A speed controller and a navigation light sit on top of a drone's front motor plate and need a lid against rain and knocks. Datum: motor axis, on the plate's lower face; x outward, z up; mm.

- Plate: 4 thick; 30.3 radius round the axis, narrowing to 40 wide, ending at x −76.6. M3 threads at (1, ±25) and (−70, 0).
- Controller: 35 x 26, centred at x −10.5, top at z 13.8. Leads of up to 3.5 leave both its ends at z 12 and bend down through the plate at x −40.3 and 17.5.
- Light: board at x 25.5, shining outward through a lens 24 wide and 11 high with round ends, centred at z 16. The lens follows the lid's skin.
- The lid lies in the airflow and is handled when the arm is folded.
- 300 a year.

Nothing but weather and hands loads this lid, so it should be light, smooth and closed on top. PA12 powder printing gives a free curved skin of 1.6 mm with its pillars inside, and needs no mould for 300 a year.

The body is 28.5 mm high over the motor and falls to about 15 at the tail, which still leaves about 3 mm above the controller's inner end. The leads bend down, so they need no more. The hollow runs right down to the lower edge and clears the plate by about 0.2 at the tip and by 0.6 or more along the sides and tail, so the lid drops over the plate and covers its rim. The 4 mm deep cut to the plate's outline plus 0.2 lies within that hollow and takes nothing more away. Rain then runs off past the joint.

Three solid pillars of 8 mm stand on the plate under the screws, so tightening presses on them and not on the skin. The side screws' heads sit at z 23 in raised bosses, the tail one at z 14. The tip has the lens opening, with a scoop on each side of it, and four low ribs run along the back.

The part in FreeCAD (millimetres):

```python
"""Front pod cover."""

import math

import FreeCAD as App
import Part
from FreeCAD import Vector

CLEAR = {3: 3.4}
GAP = 0.2
MOUNT = 4
MOUNT_R = 30.3
MOUNT_HALF = 20
MOUNT_WAIST = -50
CLAMP_X, POD_TAIL = -60, -79
POD_R, POD_HIGH, POD_WALL, COVER_SCREW, COVER_SEAT, TAIL_SEAT, TAIL_SCREW = 32.5, 28.5, 1.6, (1, 25), 23, 14, 10
POD_LENS, POD_LENS_Z = (24, 11), 16
SCOOP_AT, SCOOP_R, SCOOP_Z = (38, 46), 12, 13  # beside the lens: how far out and round
POD_RIB, POD_RIB_X, POD_RIB_Y, SCREW_BOSS = (1.6, 0.7), -42, (-9, -3, 3, 9), (6, 4, 6)  # ribs: width and height; boss: radii and height
POD_RIB_LONG = 36
SIDES = (1, -1)


def polar(r, angle):
    return r * math.cos(math.radians(angle)), r * math.sin(math.radians(angle))


def bore(points, z, d, depth):
    return [Part.makeCylinder(d / 2, depth, Vector(x, y, z)) for x, y in points]


def pad(width, height, depth):
    """A slot around the origin, extruded upwards."""
    r = height / 2
    x = width / 2 - r
    outline = [
        Part.LineSegment(Vector(-x, -r, 0), Vector(x, -r, 0)),
        Part.Arc(Vector(x, -r, 0), Vector(x + r, 0, 0), Vector(x, r, 0)),
        Part.LineSegment(Vector(x, r, 0), Vector(-x, r, 0)),
        Part.Arc(Vector(-x, r, 0), Vector(-x - r, 0, 0), Vector(-x, -r, 0)),
    ]
    return Part.Face(Part.Wire([c.toShape() for c in outline])).extrude(Vector(0, 0, depth))


def smooth(rows, count):
    """Rows at even steps, on curves that pass through the given ones without overshoot."""
    steps = [math.hypot(b[0] - a[0], max(abs(v - u) for u, v in zip(a[1:], b[1:]))) for a, b in zip(rows, rows[1:])]
    rates = [[(v - u) / h for u, v in zip(a, b)] for a, b, h in zip(rows, rows[1:], steps)]
    slopes = [rates[0], *([2 * p * q / (p + q) if p * q > 0 else 0 for p, q in zip(a, b)] for a, b in zip(rates, rates[1:])), rates[-1]]
    out = []
    for i in range(count):
        s, k = i * sum(steps) / (count - 1), 0
        while k < len(steps) - 1 and s > steps[k]:
            s, k = s - steps[k], k + 1
        t, h = s / steps[k], steps[k]
        out.append([(1 + 2 * t) * (1 - t) ** 2 * a + t * (1 - t) ** 2 * h * p + t * t * (3 - 2 * t) * b + t * t * (t - 1) * h * q
                    for a, b, p, q in zip(rows[k], rows[k + 1], slopes[k], slopes[k + 1])])
    return out


def mount_plan(more=0):
    tail, half, r = POD_TAIL + 2.4 - more, MOUNT_HALF + more, MOUNT_R + more
    x, y = polar(r, math.degrees(math.atan2(half, MOUNT_WAIST) - math.acos(r / math.hypot(half, MOUNT_WAIST))))
    points = [Vector(*p, 0) for p in [(x, y), (MOUNT_WAIST, half), (tail, half), (tail, -half), (MOUNT_WAIST, -half), (x, -y)]]
    radius = 4.5
    edges, last = [], points[0]
    for a, p, b in zip(points, points[1:], points[2:]):
        u, v = (a - p).normalize(), (b - p).normalize()
        turn = math.acos(u.dot(v)) / 2
        reach = radius / math.tan(turn)
        middle = p + (u + v).normalize() * (radius / math.sin(turn) - radius)
        edges.append(Part.LineSegment(last, p + u * reach).toShape())
        edges.append(Part.Arc(p + u * reach, middle, p + v * reach).toShape())
        last = p + v * reach
    edges.append(Part.LineSegment(last, points[-1]).toShape())
    edges.append(Part.Arc(points[-1], Vector(r, 0, 0), points[0]).toShape())
    return Part.Face(Part.Wire(edges))


def spline(points, start, end):
    """A cubic curve through the points at parameters 0, 1, 2..., with the given end derivatives."""
    n = len(points) - 1
    ways = [start] + [Vector(0, 0, 0)] * (n - 1) + [end]
    for _ in range(40):  # settles the derivatives for continuous curvature
        for k in range(1, n):
            ways[k] = ((points[k + 1] - points[k - 1]) * 3 - ways[k - 1] - ways[k + 1]) * 0.25
    third = 1 / 3
    poles = [points[0], points[0] + start * third]
    for k in range(1, n):
        poles.append((points[k] + ways[k] * third) * 2 - (points[k + 1] - ways[k + 1] * third))
    poles += [points[n] - end * third, points[n]]
    curve = Part.BSplineCurve()
    curve.buildFromPolesMultsKnots(poles, [4] + [1] * (n - 1) + [4], [float(k) for k in range(n + 1)], False, 3)
    return curve


def arch(x, half, high, n, base):
    """The pod's section: n is 2 for an ellipse and more for a fuller shape."""
    turns = [k * math.pi / 400 for k in range(401)]
    fine = [Vector(x, half * math.copysign(abs(math.cos(t)) ** (2 / n), math.cos(t)), base + (high - base) * (math.sin(t) ** (2 / n) if 0 < k < 400 else 0)) for k, t in enumerate(turns)]
    run = [0]
    for a, b in zip(fine, fine[1:]):
        run.append(run[-1] + (b - a).Length)
    points, i = [fine[0]], 0
    for k in range(1, 12):
        s = run[-1] * k / 12
        while run[i + 1] <= s:
            i += 1
        points.append(fine[i] + (fine[i + 1] - fine[i]) * ((s - run[i]) / (run[i + 1] - run[i])))
    points.append(fine[-1])
    ways = [Vector(0, 0, way * run[-1] / 12) for way in SIDES]
    return Part.Wire([spline(points, *ways).toShape(), Part.LineSegment(fine[-1], fine[0]).toShape()])


def pod_body(wall=0):
    """The cover's skin, or with a wall the room inside it. Rows are x, half width, height and fullness."""
    r, high, half, edge = POD_R - wall, POD_HIGH - wall, MOUNT_HALF + 2.4 - wall, 6 - wall
    shares = (0.15, 0.3, 0.45, 0.6, 0.75, 0.87, 0.95, 1)
    tail = [(POD_TAIL + wall + edge * (1 - math.sqrt(1 - f * f)), half - edge * (1 - f), 15 - wall - edge * (1 - f) / 2, 5) for f in shares]
    waist = [(MOUNT_WAIST - 4, half + 0.1, 15.5 - wall, 4.5), (-30, 26.8 - wall, 18.5 - wall, 3.5), (-12, 30.8 - wall, 25 - wall, 3)]
    head = [(r * math.sqrt(1 - f * f), r * f, high * (1 - 1.1 * (1 - f) ** 4), 2.8) for f in reversed(shares)]
    return Part.makeLoft([arch(*row, -bool(wall)) for row in smooth(tail + waist + head, 36)], True, False, False, 8)


def lens_window():
    window = pad(*POD_LENS, POD_R)
    # width along y, height along z, depth along x
    window.Placement = App.Placement(Vector(POD_R / 2, 0, POD_LENS_Z), App.Rotation(Vector(1, 1, 1), 120))
    return window


def pod_cover():
    holes = [(COVER_SCREW[0], side * COVER_SCREW[1]) for side in SIDES] + [(CLAMP_X - TAIL_SCREW, 0)]
    scoops = [polar(SCOOP_AT[0], side * SCOOP_AT[1]) for side in SIDES]
    body = pod_body()

    room = pod_body(POD_WALL)
    room = room.cut(bore(holes, MOUNT, 8, POD_HIGH))  # pillars
    room = room.cut(bore(scoops, SCOOP_Z - POD_WALL, 2 * (SCOOP_R + POD_WALL), POD_HIGH))

    raised = body.translated(Vector(0, 0, POD_RIB[1]))
    ribs = [pad(POD_RIB_LONG, POD_RIB[0], POD_HIGH).translated(Vector(POD_RIB_X, y, MOUNT)).common(raised) for y in POD_RIB_Y]

    bosses = [Part.makeCone(*SCREW_BOSS, Vector(x, y, COVER_SEAT - SCREW_BOSS[2])) for x, y in holes[:2]]
    cover = body.fuse(ribs + bosses).removeSplitter()
    cover = cover.cut(bore(scoops, SCOOP_Z, 2 * SCOOP_R, POD_HIGH))
    cover = cover.cut(room)
    cover = cover.cut(mount_plan(GAP).extrude(Vector(0, 0, MOUNT)))
    cover = cover.cut(bore(holes[:2], COVER_SEAT, 6.2, POD_HIGH) + bore(holes[2:], TAIL_SEAT, 6.2, POD_HIGH))
    cover = cover.cut(bore(holes, 0, CLEAR[3], POD_HIGH))
    cover = cover.cut(lens_window())
    return cover.removeSplitter()


result = pod_cover()
Part.show(result)
```
